- Purpose: keeps the inner rings of two ball bearings apart inside a track idler, so that the axle's nut can be tightened hard without loading the balls.
- Axle: M16 screw, threaded over its full length.
- Bearings: inner rings 16 mm in the bore and 24.4 mm outside. Their facing sides are 16 mm apart, set by shoulders in the wheel.
- The wheel's bore round the spacer is 34 mm and turns; the spacer stands still.
- Load: the nut is tightened to 100 N m.
- Behind sealed bearings, but damp.
- Quantity: 400 a year.

At 100 N m an M16 screw pulls about 100 / (0.2 x 0.016) = 31 kN, and all of it passes through this sleeve.

The outside is 24 mm, just under the inner rings' 24.4 mm, so it touches neither seals nor outer rings and clears the turning wheel by 5 mm. The bore of 16.5 mm slips over the thread. Inside the 0.3 mm chamfers the end faces have 216 mm², so they see about 145 MPa, which free-cutting steel stands.

The length is 16 mm, the same as between the wheel's shoulders. A shorter sleeve would let the nut squeeze the bearings sideways.

It is turned and parted off from bar, which gives square ends, then zinc plated against damp.

CAD program (CadQuery, mm):

```python
"""Idler spacer."""

import cadquery as cq

AXLE_D = 16
IDLER_BEARING = (AXLE_D, 40, 12, 24.4)  # bore, outside, width, inner ring
IDLER_SPAN = 40
AXLE_BORE = 16.5

IDLER_SEAT_Z = IDLER_SPAN / 2 - IDLER_BEARING[2]
IDLER_SPACER = (AXLE_BORE, 24, 2 * IDLER_SEAT_Z)
SPACER_CHAMFER = 0.3


def spacer(bore, outside, length):
    return (
        cq.Workplane("XY")
        .circle(outside / 2)
        .extrude(length)
        .edges("%CIRCLE")
        .chamfer(SPACER_CHAMFER)
        .faces(">Z")
        .workplane()
        .hole(bore)
    )


result = spacer(*IDLER_SPACER)
```
